One part has to be both a motor's rotor and the nut of a roller screw. Datum: the rear face of its thrust bearings, forward positive.

Bearings of 25 mm bore fill 0 to 30. An M25 x 1.5 lock nut clamps them from the front with about 5 kN. A fixed bushing begins at 43.2, and an 18 mm rubber ring enters the tube's front end from 37.2.

Inside, eight rollers reach from -158 to 34.4. They orbit at 8.25 mm, with 1.65 mm pitch radius and one left-hand start of 2.54 mm pitch with 90 degree flanks. One turn must advance them 10.16 mm.

Sixteen magnets, 9.5 x 2.5 x 25.2 mm, sit in eight poles and two rows from -59.6 to -8.8, with their outside at 15.2 mm radius. A cup with an M25 x 1 thread and a 26.04 mm pilot screws on behind.

Peak load is 1,417 N and 2.55 N m. We have no thread grinder. 1,500 a year.

A lead of 10.16 mm at 2.54 mm pitch means four starts. The tube is 199.2 mm long and threaded up to its front mouth, so the rollers stay engaged at both ends of travel. Rolling contact asks for hard flanks, hence 100Cr6, induction-hardened.

I turn it from seamless tube and rough the thread while the wall is still thick. After hardening, the seats are ground. The tube then goes to an outside grinder for its thread, held on those seats so that both run true.

The bore is 19.05 mm and the grooves reach 20.8 mm. That leaves 2.1 mm of wall under the bearings and 1.1 mm in the relief behind the lock nut's thread, where 5 kN gives 66 MPa. A 31 mm collar backs the bearings.

Eight milled pockets, 9.6 mm wide and 50.8 mm long, hold the magnets. Their flat floors leave 0.1 mm for glue, and the ribs between them set the spacing and take the torque. The front mouth opens to 21 mm for the rubber ring.

CAD program (CadQuery, mm):

```python
"""Rotor tube, front toward +Z. z = 0 is its rear end, so the brief's datum lies at z = 158.

Names that end in _X count from a point 48.2 ahead of that datum.
"""

import math
import cadquery as cq

STROKE = 152.4
OVERTRAVEL = 1.5  # at each end of the stroke, before a bumper touches
TRAVEL = STROKE + 2 * OVERTRAVEL
CHAMFER = 0.5
EDGE_BREAK = 0.3
SPIGOT_LENGTH = 7
RELIEF_WIDTH = 2
RELIEF_DEPTH = 0.7
THRUST_BORE = 25
THRUST_WIDTH = 15
LOCK_RELIEF_D = 23
LOCK_RELIEF_WIDTH = 3
BEARING_PRESS = 0.01
STACK, STACKS, POLES = 25.4, 2, 8
STATOR_LENGTH = STACK * STACKS
MAGNET_OD = 30.4
MAGNET_WIDTH = 9.5
MAGNET_THICK = 2.5
MAGNET_BOND = 0.1  # glue line, set by glass beads in the glue
PITCH = 2.54
STARTS = 4
MODULE = 0.3  # the finest hob
ROLLER_TEETH = 11
GEAR_TEETH = ROLLER_TEETH * STARTS
ROLLER_R = MODULE * ROLLER_TEETH / 2
SCREW_R = MODULE * GEAR_TEETH / 2
ORBIT_R = SCREW_R + ROLLER_R
NUT_R = ORBIT_R + ROLLER_R
TUBE_THREAD = (19.05 / 2, 10.4, 0.57)  # wide grooves, since the tube's helix crosses the rollers'
FLANK_ANGLE = 45
SCREW_THREAD_LENGTH, NECK_LENGTH, GEAR_WIDTH = 20, 1.5, 5
SCREW_HALF = SCREW_THREAD_LENGTH / 2 + NECK_LENGTH
ROLLER_HALF = SCREW_HALF + GEAR_WIDTH
CARRIER_WIDTH = 3
CARRIER_FLOAT = 0.15
GEAR_LENGTH = GEAR_WIDTH + CARRIER_WIDTH + 2 * CARRIER_FLOAT
STACK_HALF = SCREW_HALF + GEAR_LENGTH
WASHER_THICK = 1.5
BUMPER_THICK = 6
BUMPER_SQUEEZE = 2
BUMPER_SEAT = STACK_HALF + WASHER_THICK
SET_HALF = BUMPER_SEAT + BUMPER_THICK
FACE_THICK = 11.2
FACE_FLOOR = -5
THRUST_FRONT_X = -FACE_THICK - SPIGOT_LENGTH
THRUST_REAR_X = THRUST_FRONT_X - 2 * THRUST_WIDTH
STATOR_REAR_X = -107.8
TUBE_FRONT_X = -7
HOME_X = FACE_FLOOR - SET_HALF - TRAVEL
TUBE_REAR_X = HOME_X - BUMPER_SQUEEZE - ROLLER_HALF
TUBE_OD, TUBE_COLLAR_D, TUBE_COLLAR_WIDTH, TUBE_REAR_THREAD = 26, 31, 3, 6
TUBE_LENGTH = TUBE_FRONT_X - TUBE_REAR_X
TUBE_MOUTH_D, TUBE_MOUTH_DEPTH = 21, 4
POCKET_WIDTH, POCKET_CORNER, POCKET_RIB_D = MAGNET_WIDTH + 0.1, 1.6, 28
POCKET_FLOOR = MAGNET_OD / 2 - MAGNET_THICK - MAGNET_BOND
POCKET_Z = STATOR_REAR_X + STATOR_LENGTH / 2 - TUBE_REAR_X
POCKET_ANGLES = [360 * k / POLES for k in range(POLES)]
TUBE_SHOULDER_Z = THRUST_REAR_X - TUBE_REAR_X
TUBE_FRONT_THREAD_Z = THRUST_FRONT_X - TUBE_REAR_X


def half_section(*points):
    """A closed (radius, z) outline, ready to revolve about Z."""
    return cq.Workplane("XZ").polyline(points).close()


def band(inner_d, outer_d, z, width):
    """The section of a plain ring or groove that starts at z."""
    return half_section((inner_d / 2, z), (outer_d / 2, z), (outer_d / 2, z + width), (inner_d / 2, z + width))


def straight_flank(depth):
    return depth * math.tan(math.radians(FLANK_ANGLE))


def threaded_bar(thread, starts, z0, z1):
    """A threaded bar that reaches past z0 and z1, with the middle of a crest on +X at z = 0: one twisted lead, repeated."""
    inner, outer, land = thread
    lead, depth = starts * PITCH, outer - inner
    steps = [depth * i / 12 for i in range(13)]

    def point(r, z):
        angle = 2 * math.pi * z / lead
        return (r * math.cos(angle), r * math.sin(angle))

    section = cq.Workplane("XY").moveTo(*point(outer, -land / 2))
    for z in (k * PITCH for k in range(starts)):
        fall, rise = z + land / 2, z + PITCH - land / 2
        section = (
            section.threePointArc(point(outer, z), point(outer, fall))
            .spline([point(outer - s, fall + straight_flank(s)) for s in steps[1:]], includeCurrent=True)
            .threePointArc(point(inner, z + PITCH / 2), point(inner, rise - straight_flank(depth)))
            .spline([point(outer - s, rise - straight_flank(s)) for s in steps[-2::-1]], includeCurrent=True)
        )
    turn = section.close().twistExtrude(lead, 360, clean=False)
    places = [cq.Location((0, 0, k * lead)) for k in range(math.floor((z0 - 1) / lead), math.ceil((z1 + 1) / lead))]
    flanks = [face.moved(place) for place in places for face in turn.faces("not %PLANE").vals()]
    ends = [turn.faces("<Z").val().moved(places[0]), turn.faces(">Z").val().moved(places[-1])]
    return cq.Solid.makeSolid(cq.Shell.makeShell(ends + flanks))


def to_axis(profile):
    """The section between a profile and the axis."""
    return half_section((0, profile[0][1]), *profile, (0, profile[-1][1]))


TUBE_SEAT_R, TUBE_PILOT_Z = (THRUST_BORE + BEARING_PRESS) / 2, TUBE_REAR_THREAD + RELIEF_WIDTH
RIB_REAR_Z, RIB_FRONT_Z = [POCKET_Z + end * (STATOR_LENGTH / 2 - POCKET_CORNER - CHAMFER) for end in (-1, 1)]
COLLAR_FOOT_Z = TUBE_SHOULDER_Z - 2 * TUBE_COLLAR_WIDTH
TUBE_REAR = [(THRUST_BORE / 2 - RELIEF_DEPTH, 0), (THRUST_BORE / 2, RELIEF_DEPTH), (THRUST_BORE / 2, TUBE_PILOT_Z), (TUBE_OD / 2, TUBE_PILOT_Z + CHAMFER),
             (TUBE_OD / 2, RIB_REAR_Z), (POCKET_RIB_D / 2, RIB_REAR_Z + 2 * CHAMFER), (POCKET_RIB_D / 2, COLLAR_FOOT_Z), (TUBE_COLLAR_D / 2, TUBE_SHOULDER_Z - TUBE_COLLAR_WIDTH)]
TUBE_FRONT = [(LOCK_RELIEF_D / 2, TUBE_LENGTH), (THRUST_BORE / 2, TUBE_LENGTH - 2 * CHAMFER), (THRUST_BORE / 2, TUBE_FRONT_THREAD_Z - 1),
              (TUBE_SEAT_R, TUBE_FRONT_THREAD_Z - LOCK_RELIEF_WIDTH), (TUBE_SEAT_R, TUBE_SHOULDER_Z + CHAMFER), (TUBE_SEAT_R + CHAMFER, TUBE_SHOULDER_Z),
              (TUBE_COLLAR_D / 2, TUBE_SHOULDER_Z)]
TUBE_MOUTH = [(TUBE_MOUTH_D / 2 + EDGE_BREAK, TUBE_LENGTH), (TUBE_MOUTH_D / 2, TUBE_LENGTH - EDGE_BREAK), (TUBE_MOUTH_D / 2, TUBE_LENGTH - TUBE_MOUTH_DEPTH),
              (NUT_R - CHAMFER, TUBE_LENGTH - TUBE_MOUTH_DEPTH - 2 * CHAMFER)]  # clears the squeezed front bumper, and leads the rollers in

tube = (
    to_axis(TUBE_REAR + TUBE_FRONT[::-1]).revolve()
    .cut(band(THRUST_BORE - 2 * RELIEF_DEPTH, TUBE_OD, TUBE_REAR_THREAD, RELIEF_WIDTH).revolve())
    .cut(band(LOCK_RELIEF_D, TUBE_OD, TUBE_FRONT_THREAD_Z, -LOCK_RELIEF_WIDTH).revolve())
    .cut(to_axis(TUBE_MOUTH).revolve())
)

# a pocket for each pole: its ribs space the magnets, and its ends set their station
tube = tube.cut(band(TUBE_OD, TUBE_COLLAR_D, RIB_FRONT_Z, COLLAR_FOOT_Z - RIB_FRONT_Z).revolve())
pocket = (
    cq.Workplane("XY", origin=(0, POCKET_FLOOR, POCKET_Z))
    .box(POCKET_WIDTH, MAGNET_THICK, STATOR_LENGTH, centered=(True, False, True))
    .edges("|Y")
    .fillet(POCKET_CORNER)
)
for a in POCKET_ANGLES:
    tube = tube.cut(pocket.rotate((0, 0, 0), (0, 0, 1), a))

tube = tube.cut(cq.Workplane(obj=threaded_bar(TUBE_THREAD, STARTS, 0, TUBE_LENGTH)))

result = tube
```
